Four posts on a small racing quadcopter need tying together at the top, by a part that also carries the radio gear. Datum: the middle of the four posts, x to the right, y forward.

- Posts with M3 threads at (±10, ±41). The screw heads are 5.7 mm across.
- Propellers of 76 mm turn lower down, about axes at (±50.5, 57) and (±50.5, -25). They must lift straight out past this part, and their inflow should stay free.
- Underneath: a receiver of 11 x 17 mm and a video transmitter of 13 x 18 mm on foam tape, and a glued antenna holder between each pair of posts. Radio must pass through.
- On top: a 10 g recording camera.
- Falls of 1 m.
- 200 a year.

The propellers set the outline. A strip 14 mm wide is just enough for the 13 mm transmitter, and it widens only at its ends, into lugs of 3.6 mm radius round the screws. The lugs stay 1.9 mm outside the propeller discs in plan, so a propeller comes off with this plate in place.

Carbon laminate would be stiffer but would shade the antennas. Glass-epoxy lets radio through, and at 1.6 mm it is a common sheet that carries 10 g with ease. It is routed and drilled flat, with no tooling.

The 3.2 mm holes leave 2 mm of material round each screw. The inner corners at the lugs are rounded to 1.8 mm, since a twist of the frame in a crash works there. Three slots of 6 x 8.5 mm along the middle save weight.

The model, in build123d:

```python
"""Top plate. A narrow bridge between the standoffs, clear of the propellers' inflow."""

from math import hypot
from build123d import *

MOTOR_Y = 41
NOTCH_R = 1.8
SLOT_L = 8.5
SLOT_R = 2.2
SLOT_PITCH = 16.5
SLOTS = 3
M3_CLEAR = 3.2
POST_X = 10
TOP_T, TOP_W, TOP_LUG_R, TOP_SLOT_W = 1.6, 14, 3.6, 6


def near(things, x, y):
    return min(things, key=lambda v: hypot(v.X - x, v.Y - y))


with BuildPart() as plate:
    with BuildSketch() as outline:
        Rectangle(TOP_W, 2 * MOTOR_Y)
        with GridLocations(0, 2 * MOTOR_Y, 1, 2):
            SlotCenterToCenter(2 * POST_X, 2 * TOP_LUG_R)
        fillet([near(outline.vertices(), x * TOP_W / 2, y * (MOTOR_Y - TOP_LUG_R)) for x in (-1, 1) for y in (-1, 1)], NOTCH_R)
        with GridLocations(0, SLOT_PITCH, 1, SLOTS):
            RectangleRounded(TOP_SLOT_W, SLOT_L, SLOT_R, mode=Mode.SUBTRACT)
    extrude(amount=TOP_T)
    with GridLocations(2 * POST_X, 2 * MOTOR_Y, 2, 2):
        Hole(M3_CLEAR / 2)

result = plate.part
```
